A drive chain is tensioned by an idler whose shaft can be raised and lowered. An upright guide carries each end of the shaft.

Datum: the middle of the guide's base, on the hull's belly.
- Shaft: 20 mm, moving straight up and down with its centre from 40 to 140 mm high.
- Each end hangs on an M8 jack bolt on the guide's centre line, turned from above. Its lock nut, 13 mm across flats and 6.8 mm high, tightens against the underside of the bolt's seat.
- Two upright ribs, at least 20 mm high, flank the base, with facing sides 76 mm apart.
- Everything, bolt head included, stays below 210 mm.
- Load: up to 6.3 kN downward on a guide, with a worn chain at peak torque.
- Weldable to a steel hull; 800 a year.

The chain pushes the shaft down, so the shaft hangs from the top of the guide, and the guide stands in compression on its foot. One thick plate does all this: 15 mm S355, laser-cut, 190 mm high.

The slot is 20.4 mm wide and starts 30 mm up, which puts the lowered shaft at 40 mm. It guides the shaft past the 140 mm asked, then widens to a 34 mm window, where a spanner reaches the lock nut.

Above the window an 18 mm deep head carries the bolt in an 8.4 mm drilled hole. As a free beam over the window it sees 6,300 N × 34 mm / 4 = 54 N m, or about 150 MPa beside the hole. The head is 54 mm wide, against 44 mm for the shank, to keep 10 mm of steel on each side of the window.

The foot spreads to 76 mm, so its ends meet the ribs and are welded to them, which takes load off the belly.

The part in CadQuery (millimetres):

```python
"""Idler guide. The idler's shaft runs in its slot, and hangs on a jack bolt through its head; the lock nut lies in the window.
Drawn lying flat: Y is the height above the base, and Z runs through the plate's thickness from the origin, which is midway along the base on one face."""

import cadquery as cq

IDLER_SHAFT_D = 20
GUIDE_T = 15
GUIDE_W = 44
GUIDE_H = 190
GUIDE_SLOT = (30, 160)
GUIDE_HEAD = (54, 18)
GUIDE_FOOT = (76, 20)


def mirrored(half):
    """The whole of an outline that is symmetric about x = 0."""
    return [*half, *[(-x, y) for x, y in half[::-1]]]


(wide, bridge), (floor, top), half = GUIDE_HEAD, GUIDE_SLOT, (IDLER_SHAFT_D + 0.4) / 2
toe, high = GUIDE_FOOT[0] / 2, GUIDE_FOOT[1]
shoulder = high + toe - GUIDE_W / 2

guide = (
    cq.Workplane("XY")
    .polyline(mirrored([(toe - 1, 0), (toe, 1), (toe, high), (GUIDE_W / 2, shoulder), (GUIDE_W / 2, top - 20), (wide / 2, top - 8), (wide / 2, GUIDE_H)]))
    .close()
    .extrude(GUIDE_T)
)
guide = guide.edges("|Z").filter(lambda e: abs(e.Center().y - shoulder) < 0.1).fillet(10)
guide = guide.edges("|Z").filter(lambda e: abs(e.Center().y - GUIDE_H) < 0.1).fillet(8)

slot = (
    cq.Workplane("XY")
    .polyline(mirrored([(half, floor), (half, top - 6), (wide / 2 - 10, top), (wide / 2 - 10, GUIDE_H - bridge)]))
    .close()
    .extrude(GUIDE_T)
)
slot = slot.edges("|Z").filter(lambda e: abs(e.Center().y - (top - 6)) > 0.1).fillet(3)

jack_bolt = cq.Workplane("XZ", origin=(0, GUIDE_H, GUIDE_T / 2)).circle(8.4 / 2).extrude(GUIDE_H - top)

result = guide.cut(slot).cut(jack_bolt)
```
